- Function: turns the push of a cone into the closing force of one jaw of a cable clamp.
- Datum: the pivot's centre; x outward, z up.
- Pivot: a 12 mm shoulder that stands 16 mm out of a steel block's face.
- Jaw pin: 10 mm in diameter, standing 15 mm out at z = 94. It moves level, from x = 9 (shut) to x = 44.7 (open), and should go an even 1.7 mm per degree, so that the grip doesn't vary with cable size.
- Below: a bought cam follower, roller 19 mm, centred 38 mm from the pivot. Its stud is 8 mm, with 10 mm plain, then M8 x 10. Its seat is 6.1 mm from the roller's centre. It should swing about evenly to both sides of the vertical.
- Cone: it bears on the roller's inner side (toward -x), and stands up beside the lever's tail there, as near as about 7.5 mm to the stud's axis.
- A guard stands 18 mm in front of the block's face, near the top.
- Load: 845 N at the pin.
- Environment: indoors, greased. 300 a year.

The pin moves 1.7 mm per degree, which is 97 mm per radian. So 845 N at the pin needs 845 x 97/38 = 2160 N at the follower. The follower's stud is the weak link: 2160 x 6.1/50 = 263 MPa. I therefore seat its plain shank in a reamed 8 mm hole and let the thread begin behind it.

A straight slot would move the pin faster as the jaw opens. A slightly curved one, 10.2 mm wide, keeps the rate even. Seen from the pivot the pin lies between 5 and 25 degrees outward, so the arm is cranked by 15 degrees; the tail then swings about 10 degrees to each side.

The lever is 15.8 mm thick, which leaves 0.2 mm on the 16 mm shoulder. A bush in a 14 mm bore carries the pivot.

The outline is laser-cut from 42CrMo4 plate. Slot and pivot are milled together, and the sides ground.

The part in build123d (millimetres):

```python
"""Clamp lever."""

import math
from build123d import *

BUSHES = {8: (10, 8), 12: (14, 15), 16: (18, 15), 20: (23, 25), 40: (44, 40)}  # wrapped bushes, ISO 3547: outside, length
CAB_Z1 = 708
BED_T = 18
BED_SEAT_H = 2
BED_Z0 = CAB_Z1 + BED_SEAT_H
BED_Z = BED_Z0 + BED_T
SCREW_H = 36
APEX, APEX_OPEN, APEX_SHUT = 28, 38, 2  # from the cable's axis to the root of the V-shaped groove in each jaw
PIN_OUT = 28
PIN_Z = 896
PIN_D = 10
FULCRUM_X = 21
FULCRUM_Z = 802
CRANK = 15
CLAMP_LEVER_T = 15.8
FOLLOWER_SEAT = 6.1
FULCRUM_D = 12
FOLLOWER_STUD = 20
CLAMP_LEVER_L = 121
JAW_RATE = 1.7  # a slightly curved slot moves the jaw so far for each degree of its lever
CLAMP_AXIS_Z = BED_Z + SCREW_H
TAIL = FULCRUM_Z - CLAMP_AXIS_Z


def lever_tilt(apex):
    """Outward tilt of a clamp lever in degrees, with the V's root so far from the axis."""
    return math.degrees(math.atan2(APEX + PIN_OUT - FULCRUM_X, PIN_Z - FULCRUM_Z)) - CRANK + (apex - APEX) / JAW_RATE


def pin_on_lever(apex):
    """Where the jaw's pin then lies in the lever's slot."""
    return Vector(apex + PIN_OUT - FULCRUM_X, PIN_Z - FULCRUM_Z).rotate(Axis.Z, lever_tilt(apex))


UP = (0, 0, 1)
BACK = (0, 1, 0)
RIGHT = (1, 0, 0)
ON = (Align.CENTER, Align.CENTER, Align.MIN)


def facing(at, way, x=None):
    """A place whose z axis looks along way."""
    way = Vector(way).normalized()
    x = Vector(x or (BACK if abs(way.X) > 0.9 else RIGHT))
    return Plane(at, x_dir=x - way * x.dot(way), z_dir=way).location


def circle(d, count, start=0):
    return [(d / 2 * math.cos(a), d / 2 * math.sin(a)) for a in (math.radians(start + 360 * k / count) for k in range(count))]


def outline(*corners):
    """A sketch through corners (u, v), or (u, v, radius) where they are rounded."""
    with BuildSketch() as sketch:
        Polygon(*[c[:2] for c in corners], align=None)
        for u, v, radius in (c for c in corners if len(c) > 2):
            fillet(sketch.vertices().sort_by_distance((u, v, 0))[0], radius)
    return sketch.sketch


def rounds(points, way, d, length, mode=Mode.ADD):
    with Locations(*[facing(p, way) for p in points]):
        Cylinder(d / 2, length, align=ON, mode=mode)


def holes(points, way, d, depth):
    rounds(points, way, d, depth, Mode.SUBTRACT)


def inside_corners(sketch):
    """The sharp corners of an outline in which a cutter leaves its radius."""
    face = sketch.faces()[0]
    return [corner for corner in face.outer_wire().vertices() if sum(face.is_inside(Vector(corner) + Vector(p)) for p in circle(0.1, 36, 1)) > 19]


track = Edge.make_three_point_arc(*[pin_on_lever(a) for a in (APEX_SHUT, APEX - 3, APEX_OPEN)])
heel = FOLLOWER_SEAT - TAIL
with BuildPart() as lever:
    with BuildSketch(Plane.XZ) as side:
        Circle(15)
        add(outline((-6.5, heel), (9, heel), (14, -5), (-6.5, -5)))
        with Locations(Rot(0, 0, -CRANK)):
            add(outline((-15, 0), (15, 0), (12, CLAMP_LEVER_L, 11), (-12, CLAMP_LEVER_L, 11)))
        fillet(inside_corners(side.sketch_local), 7)
        SlotArc(track, PIN_D + 0.2, mode=Mode.SUBTRACT)
        Circle(BUSHES[FULCRUM_D][0] / 2, mode=Mode.SUBTRACT)
    extrude(amount=CLAMP_LEVER_T / 2, both=True)
    holes([(0, 0, heel)], UP, 8, FOLLOWER_STUD + 2)  # CF8: reamed 8 H7 for the shank, M8 behind it
    holes([(0, 0, heel)], UP, 6.8, -heel)

result = lever.part
```
